This is the threaded rear end of a leg's barrel, made apart because the whole barrel is too long for the lathe. The datum is the front plate's face, on which it bears. A bearing housing screws in from there with an M120 x 2 thread up to 18 mm; its O-ring seals on a 115 mm bore between 32 and 36 mm, and its close-fitting spigot ends at 41 mm. The barrel's tube, 130 mm outside, begins at 81 mm and is permanently joined; its bore is finished to 115 mm together with this part. A 4 mm pin in the plate, 65 mm from the axis, sets the angle. The barrel must breathe through an M16 x 1.5 filter plug on the pin's side. A crash at full stroke pulls on the barrel with up to 90 kN. The yearly number is 240.

The collar is turned from S355, which welds to the steel tube. It is 140 mm outside and 103 mm long. The M120 x 2 thread takes the first 20 mm, a relief groove follows, and a short cone leads the O-ring into the 115 mm bore without cutting it.

The M16 port sits at 52 mm. Its edge starts at 44 mm, past the O-ring and the spigot, so air reaches the barrel freely. The 12.5 mm wall there gives the plug enough thread.

At the far end a 130.6 mm socket, 22 mm deep, holds the tube straight for welding. The outside tapers to 133 mm at the weld. The lip there is 1.2 mm thick and carries 90,000 / (π × 132 × 1.2) = 181 MPa in a crash, well below the steel's yield.

A 4.2 mm hole in the end face slips over the pin.

The model, in CadQuery:

```python
"""Breather collar."""

import cadquery as cq

LOOSE = 0.2
RAW = 0.6
EDGE = 0.5
DOWEL_HOLE = 11
FOOT_FORK = 60
REAR_T = 20
FRONT_T = 40
MOTOR_L = 250
MOTOR_AT = FOOT_FORK + REAR_T
FRONT_AT = MOTOR_AT + MOTOR_L
BARREL_AT = FRONT_AT + FRONT_T
BARREL_D = 130
BARREL_BORE = 115
COLLAR_D, COLLAR_TIP, COLLAR_SOCKET = 140, 133, 22
REAR_COLLAR = (103, 30)
COLLAR_THREAD = 120
COLLAR_THREAD_L = 20
COLLAR_RELIEF = 5
BARREL_PIN, BARREL_PIN_AT = 4, (0, 65)  # in the front plate; it sets the barrel's angle
BARREL_PIN_SLIP = BARREL_PIN + LOOSE
PORT = 16
BREATHER_AT = 422

RELIEF_END = COLLAR_THREAD_L + COLLAR_RELIEF


def collar_profile(length, cone):
    """The turned outline as (radius, z), in order round the section."""
    socket_r = (BARREL_D + RAW) / 2
    relief_r = (COLLAR_THREAD + 1) / 2
    return [
        (relief_r, 0),
        (COLLAR_D / 2 - EDGE, 0),
        (COLLAR_D / 2, EDGE),
        (COLLAR_D / 2, length - cone),
        (COLLAR_TIP / 2, length),
        (socket_r + 0.3, length),
        (socket_r, length - 0.3),
        (socket_r, length - COLLAR_SOCKET),
        (BARREL_BORE / 2, length - COLLAR_SOCKET),
        (BARREL_BORE / 2, RELIEF_END + 3),
        (BARREL_BORE / 2 + 1, RELIEF_END),
        (relief_r, RELIEF_END),
        (relief_r, COLLAR_THREAD_L),
        (COLLAR_THREAD / 2, COLLAR_THREAD_L),
        (COLLAR_THREAD / 2, EDGE),
    ]


collar = (
    cq.Workplane("XZ")
    .polyline(collar_profile(*REAR_COLLAR))
    .close()
    .revolve(360, (0, 0), (0, 1))
)

port = (
    cq.Workplane("XZ", origin=(0, COLLAR_D / 2, BREATHER_AT - BARREL_AT))
    .circle(PORT / 2)
    .extrude(COLLAR_D / 4)
)
pin_hole = (
    cq.Workplane("XY")
    .center(*BARREL_PIN_AT)
    .circle(BARREL_PIN_SLIP / 2)
    .extrude(DOWEL_HOLE)
)

result = collar.cut(port).cut(pin_hole)
```
